- Switches and returns every control of a toy's handheld transmitter. 60,000 a year.
- Lies on a circuit board, x ±61, y -27 to 21 mm, with cut-outs in its edge. Datum: the board's origin and top face.
- Contacts to bridge at (0, 0), (±14.5, 0), (±7, 13), (±23.5, -21), (±48, 17), (-48, ±8), (40, 0) and (56, 0).
- Buttons and levers rest 4.5 mm above the board. The levers' round undersides also rock on the mat at (±48, 0), 1 mm above the board. Contact closes after 0.7 mm; the levers can press on to about 1.2 mm.
- Conductive pills, 3 mm across and 0.5 mm thick, are available.
- Posts 4.8 mm thick stand on the board at (±33.5, -5) and (±8, -22); a lamp 3.8 mm across at (0, -10.5).
- A radio module needs 12 × 10 mm clear round (49.5, -12).
- Force under 2.5 N, with a light snap. Sticky fingers, 5 to 35 °C.

Thirteen separate switches would each need placing and a spring. One silicone mat does it all: it seals the contacts against fingers and returns the keys. It is pressed onto the conductive pills, which lie in the mould first.

The mat is 1 mm thick and follows the board's outline. Over each contact stands a dome 4.5 mm high with a solid 4.8 mm top for the button. The pill hangs 0.7 mm above the board, which sets the travel to contact; a lever that presses further squeezes the soft top. Round it runs a sloping web, 0.5 mm at its thinnest, that folds with a snap. I estimate 1.7 N; samples have to confirm it.

A closed dome would trap its air and feel stiff, so grooves 1 mm wide and 0.3 mm deep under the mat join all the domes. Holes of 5.2 mm clear the posts and the lamp, and the posts locate the mat. A notch in the mat's edge leaves the radio free.

The model, in FreeCAD:

```python
"""Keypad. A conductive pill is moulded on under each dome, whose thin web folds with a light snap."""

import math
import FreeCAD as App
import Part
from FreeCAD import Vector

BOSS = 5
PODS = [(-48, 0), (48, 0)]
THUMBS = [(-23.5, -21), (23.5, -21)]
SMALL_KEYS = [(-14.5, 0), (0, 0), (14.5, 0), (-7, 13), (7, 13)]
LAMP_AT = (0, -10.5)
PAD_BOARD_Z, KEYPAD_T, DOME_TOP, KEY_TRAVEL = 6, 1, 10.5, 0.7
VENT_W, VENT_H = 1, 0.3  # grooves under the keypad, through which the domes share their air
LEVER_ARM = 8
SHOULDER_PIVOT = 24
SHOULDER_ARM = 7
DOMES = [*SMALL_KEYS, *THUMBS, *((x, SHOULDER_PIVOT - SHOULDER_ARM) for x, _ in PODS), *((PODS[0][0], s) for s in (-LEVER_ARM, LEVER_ARM)), *((PODS[1][0] + s, 0) for s in (-LEVER_ARM, LEVER_ARM))]
PAD_BOARD_SCREWS = [(s * x, y) for s in (-1, 1) for x, y in ((33.5, -5), (8, -22))]
PILL_D = 3
PILL_T = 0.5
PAD_RADIO = (49.5, -10)


def outline(corners):
    """A polygon of corners (x, y, radius)."""
    arcs = []
    for before, here, after in zip(corners[-1:] + corners, corners, corners[1:] + corners[:1]):
        p = Vector(here[0], here[1], 0)
        u = (p - Vector(before[0], before[1], 0)).normalize()
        v = (Vector(after[0], after[1], 0) - p).normalize()
        turn = math.atan2(u.cross(v).z, u.dot(v))
        inward = Vector(-u.y - v.y, u.x + v.x, 0).normalize()
        r = here[2]
        run = r * math.tan(abs(turn) / 2)
        arcs.append((p - u * run, p + inward * math.copysign(r / math.cos(turn / 2) - r, turn), p + v * run))
    edges = []
    for (a, m, b), (c, _, _) in zip(arcs, arcs[1:] + arcs[:1]):
        edges.append(Part.Arc(a, m, b).toShape())
        edges.append(Part.LineSegment(b, c).toShape())
    return Part.Face(Part.Wire(edges))


def tile(at, long, wide, r):
    x, y = at
    return outline([(x - long / 2, y - wide / 2, r), (x + long / 2, y - wide / 2, r), (x + long / 2, y + wide / 2, r), (x - long / 2, y + wide / 2, r)])


def turned(profile, at=(0, 0)):
    """A profile of corners (r, z) revolved about an upright axis."""
    points = [Vector(r, 0, z) for r, z in profile]
    face = Part.Face(Part.makePolygon(points + points[:1]))
    return face.revolve(Vector(0, 0, 0), Vector(0, 0, 1), 360).translated(Vector(at[0], at[1], 0))


PAD_BOARD_EDGE = [(53, 21, 2), (43, 21, 2), (40, 9.5, 2), (22, 9.5, 1), (16, 16.8, 2), (-16, 16.8, 2), (-22, 9.5, 1), (-40, 9.5, 2), (-43, 21, 2), (-53, 21, 2), (-61, 8, 2), (-61, -14, 2), (-34, -14, 2), (-30, -27, 2), (30, -27, 2), (34, -14, 2), (61, -14, 2), (61, 8, 2)]

top = DOME_TOP - PAD_BOARD_Z
keypad = outline(PAD_BOARD_EDGE).extrude(Vector(0, 0, KEYPAD_T))
keypad = keypad.multiFuse([turned([(0, 0), (3.6, 0), (3.6, KEYPAD_T), (2.4, 2), (2.4, top), (0, top)], at) for at in DOMES]).removeSplitter()
keypad = keypad.cut([turned([(0, KEY_TRAVEL + PILL_T), (PILL_D / 2, KEY_TRAVEL + PILL_T), (PILL_D / 2, 1.7), (1.9, 1.7), (3.3, 0.6), (3.3, 0), (0, 0)], at) for at in DOMES])

left, right = min(DOMES)[0], max(DOMES)[0]
vents = [Part.makeBox(right - left, VENT_W, VENT_H, Vector(left, -VENT_W / 2, 0))]
vents += [Part.makeBox(VENT_W, abs(y), VENT_H, Vector(x - VENT_W / 2, min(y, 0), 0)) for x, y in DOMES if y]
keypad = keypad.cut(vents[0].multiFuse(vents[1:]).removeSplitter())

keypad = keypad.cut([Part.makeCylinder((BOSS + 0.2) / 2, KEYPAD_T, Vector(x, y, 0)) for x, y in [*PAD_BOARD_SCREWS, LAMP_AT]])
keypad = keypad.cut(tile((PAD_RADIO[0], PAD_RADIO[1] - 2), 12, 10, 1).extrude(Vector(0, 0, KEYPAD_T)))

result = keypad.removeSplitter()
Part.show(result)
```
